Datum: shaft axis and the plate's inner face; depths run downward.

- Closes an air motor's lower end, carries bearing and seal, and locates the motor in its arm.
- Iron body above: 86 mm outside, 57 mm bore, centred at X −3.5. On a 71 mm circle about that centre: six M6 cap screws from 0°, and two 5 mm pins at 150° and 270°.
- 6002 bearing, 6.7 to 15.7 deep; rotor neck 17.5 mm above it. Shim and circlip carry it.
- Lip seal 15 × 35 × 7, held against air pressure.
- Arm: 44 mm bore with a 0.8 mm chamfer at its mouth, 15 mm long, flat top. Two M6 set screws in it hold the hub, at depth 22. A coupling turns from depth 33.
- Vane slot roots start at radius 9. They need inlet air from −150° to −20°, fed at (23, −22), and a vent from 50° to 110°.
- 7 bar; 0.7 kN radial bearing load; oily air.
- 1,000 a year.

Grey iron resists the vanes' rubbing and expands like the steel rotor. The plate is sand cast with a hollow hub. Hub, seal bore and bearing seat are turned in one chucking, so they share an axis.

The flange is 14.5 mm thick. Counterbores leave 4.5 mm under the screw heads, which share 0.7 × 2,550 mm² = 1.8 kN. The casting's edge radius is 3 mm, which leaves 1.5 mm of iron outside the counterbores at the arm's face; a 6 mm radius would leave only 0.2 mm, which would crumble. Air grooves 2 mm deep leave 3.2 mm of iron over the recess that clears the bearing's inner ring.

The hub is 43.95 mm in diameter and 17 mm long, so it ends above the coupling. The bearing slides in a 32.01 mm seat. The seal has a wider bore, 35.01 mm, with its own shoulder and circlip groove, so it never presses on the bearing's circlip. The neck's bore is 17.8 mm, which leaves 0.15 mm all round.

CAD program (CadQuery, mm):

```python
"""Drive plate. Lower end plate; its hub holds bearing and seal and sits in the arm. z = 0 is the face that rests on the arm."""

from math import atan2, cos, degrees, hypot, radians, sin, tan
import cadquery as cq

DRAFT = 1.5
STOCK = 2
LEAN = tan(radians(DRAFT))
LEAD_IN = 0.3                           # chamfer at the mouth of the reamed holes and the bearing's seat
ARM_TOP = 19.5
MOTOR_D = 86
DRIVE_PLATE_T = 14.5
BORE_D = 57
OFFSET = 3.5
HUB_D, HUB_L, HUB_PLAY = 44, 17, 0.05
BOLT_CIRCLE = 71
BOLTS = 6
BOLT_GRIP = 4.5
BOLT_HOLE, BOLT_BORE = 6.6, 11
DOWEL_D = 5
DOWEL_PLAY = 0.02
DOWEL_ANGLES = (270, 150)                                         # round and diamond pin, clear of the air passages in the motor's body
DOWEL_SEAT = (DOWEL_D + DOWEL_PLAY, 6.5, 4.8, 7.2, LEAD_IN)       # in the plates: reamer, its depth, drill, its depth


def polar(r, angle):
    return r * cos(radians(angle)), r * sin(radians(angle))


PORT_Y = 22
FEED_AT, FEED_D = (23, -PORT_Y), 4      # drilling from the inlet passage to both plates, and the width of their grooves
KIDNEY_R, KIDNEY_DEPTH = 13.5, 2        # grooves in both plates over the roots of the vane slots
KIDNEYS = [(-150, -20, FEED_AT), (50, 110, polar(BORE_D / 2 - FEED_D / 2, 95))]  # feed and vent: from and to what angle, and where its branch ends
DRIVE_BEARING = (15, 20.4, 32, 9)
SHIM_T = 0.5
SEAT_PLAY = 0.01
SEAT_ROOM = 0.5
DRIVE_SEAT_D = DRIVE_BEARING[2] + SEAT_PLAY
SEAL_D = 35
SEAL_W = 7
SEAL_SHOULDER, SEAL_ROOM, CLIP_LAND = 14, 0.4, 2.6                # room for a seal 0.2 too wide; iron between the shoulder and the groove above
SEAL_CLIP, BEARING_CLIP = (37, 1.5, 3.4), (33.7, 1.2, 3.2)        # DIN 472, 35 and 32: groove, thickness, width of the back
CLIP_PLAY = 0.1
SEAL_CLIP_Z, BEARING_CLIP_Z = SEAL_SHOULDER - SEAL_W - SEAL_ROOM - CLIP_PLAY - SEAL_CLIP[1], SEAL_SHOULDER + CLIP_LAND
CLIP_GROOVES = [(d, thickness + CLIP_PLAY, z - ARM_TOP) for (d, thickness, _), z in ((SEAL_CLIP, SEAL_CLIP_Z), (BEARING_CLIP, BEARING_CLIP_Z))]  # diameter, width, lower flank in the plate
DRIVE_BEARING_Z = BEARING_CLIP_Z + BEARING_CLIP[1] + SHIM_T
DRIVE_NECK_D = 17.5
NECK_PLAY = 0.3


def blind_hole(d, depth, core, core_depth, lead_in):
    """A drilled hole down from z = 0 with its point: a reamed length of d and the drilled hole below it."""
    return (
        cq.Workplane("XZ")
        .polyline([(0, 0), (d / 2 + lead_in, 0), (d / 2, -lead_in), (d / 2, -depth),
                   (core / 2, -depth), (core / 2, -core_depth), (0, -core_depth - 0.3 * core)])
        .close()
        .revolve(360, (0, 0, 0), (0, 1, 0))
    )


DOWEL_PLACES = [(x - OFFSET, y) for x, y in (polar(BOLT_CIRCLE / 2, angle) for angle in DOWEL_ANGLES)]
DRIVE_SHOULDER = DRIVE_BEARING_Z + DRIVE_BEARING[3] + SEAT_ROOM - ARM_TOP


def kidney_grooves(level):
    """In a plate's inner face: one groove leads inlet air under the vanes while they move out, the other vents them as they go back"""
    face = cq.Workplane("XY", origin=(0, 0, level))
    inner, outer = KIDNEY_R - FEED_D / 2, KIDNEY_R + FEED_D / 2
    grooves = cq.Workplane("XY")
    for start, end, (x, y) in KIDNEYS:
        middle = (start + end) / 2
        kidney = (
            face.moveTo(*polar(outer, start))
            .threePointArc(polar(outer, middle), polar(outer, end))
            .tangentArcPoint(polar(inner, end), relative=False)
            .threePointArc(polar(inner, middle), polar(inner, start))
            .tangentArcPoint(polar(outer, start), relative=False)
            .close()
            .extrude(-KIDNEY_DEPTH)
        )
        reach, angle = hypot(x, y), degrees(atan2(y, x))
        branch = (
            cq.Workplane("XY", origin=(0, 0, level))
            .pushPoints([polar((KIDNEY_R + reach) / 2, angle)])
            .slot2D(reach - KIDNEY_R + FEED_D, FEED_D, angle)
            .extrude(-KIDNEY_DEPTH)
        )
        grooves = grooves.add(kidney.union(branch).vals())
    return grooves


def drive_plate_casting():
    """Parted at its inner face; the hub is cast hollow. The hub's draft is left out here, as turning removes it; the pattern needs it."""
    r, top = MOTOR_D / 2, DRIVE_PLATE_T + STOCK
    disc = (
        cq.Workplane("XZ", origin=(-OFFSET, 0, 0))
        .polyline([(0, top), (r + STOCK * LEAN, top), (r - top * LEAN, -STOCK), (0, -STOCK)])
        .close()
        .revolve(360, (0, 0, 0), (0, 1, 0))
        .faces("<Z").edges().fillet(3)  # once faced, this leaves 1.5 of iron outside the counterbores
    )
    hub = (
        cq.Workplane("XY", origin=(0, 0, -HUB_L - STOCK))
        .circle(HUB_D / 2 + STOCK)
        .circle(DRIVE_SEAT_D / 2 - STOCK)
        .extrude(HUB_L + STOCK)
    )
    return disc.union(hub)


seat, hub, neck = DRIVE_SEAT_D / 2, (HUB_D - HUB_PLAY) / 2, (DRIVE_NECK_D + NECK_PLAY) / 2
seal, shoulder = (SEAL_D + SEAT_PLAY) / 2, SEAL_SHOULDER - ARM_TOP

# Turned: both faces, the hub, the seal's bore and shoulder, the seat for the 6002 bearing, a recess that clears the inner ring
turned = (
    cq.Workplane("XZ")
    .moveTo(MOTOR_D, DRIVE_PLATE_T)
    .lineTo(MOTOR_D, 0)
    .lineTo(hub + 0.5, 0)
    .tangentArcPoint((hub, -0.5), relative=False)
    .polyline([(hub, 1 - HUB_L), (hub - 1, -HUB_L), (seal + 0.4, -HUB_L), (seal, 1 - HUB_L),
               (seal, shoulder), (seat + LEAD_IN, shoulder), (seat, shoulder + LEAD_IN), (seat, DRIVE_SHOULDER),
               (seat - 2.5, DRIVE_SHOULDER), (seat - 2.5, DRIVE_SHOULDER + 1), (neck, DRIVE_SHOULDER + 1), (neck, DRIVE_PLATE_T)],
              includeCurrent=True)
    .close()
    .revolve(360, (0, 0, 0), (0, 1, 0))
)
plate = drive_plate_casting().intersect(turned)

# Grooves for the circlips: one holds the seal in against the air, one carries the bearing
for d, width, z in CLIP_GROOVES:
    plate = plate.cut(cq.Workplane("XY", origin=(0, 0, z)).circle(d / 2).extrude(width))

for groove in kidney_grooves(DRIVE_PLATE_T).vals():
    plate = plate.cut(cq.Workplane(obj=groove))

plate = (
    plate.copyWorkplane(cq.Workplane("XY", origin=(-OFFSET, 0, 0)).workplane(invert=True))
    .polarArray(BOLT_CIRCLE / 2, 0, 360, BOLTS)
    .cboreHole(BOLT_HOLE, BOLT_BORE, DRIVE_PLATE_T - BOLT_GRIP)
)

for x, y in DOWEL_PLACES:
    plate = plate.cut(blind_hole(*DOWEL_SEAT).translate((x, y, DRIVE_PLATE_T)))

result = plate
```
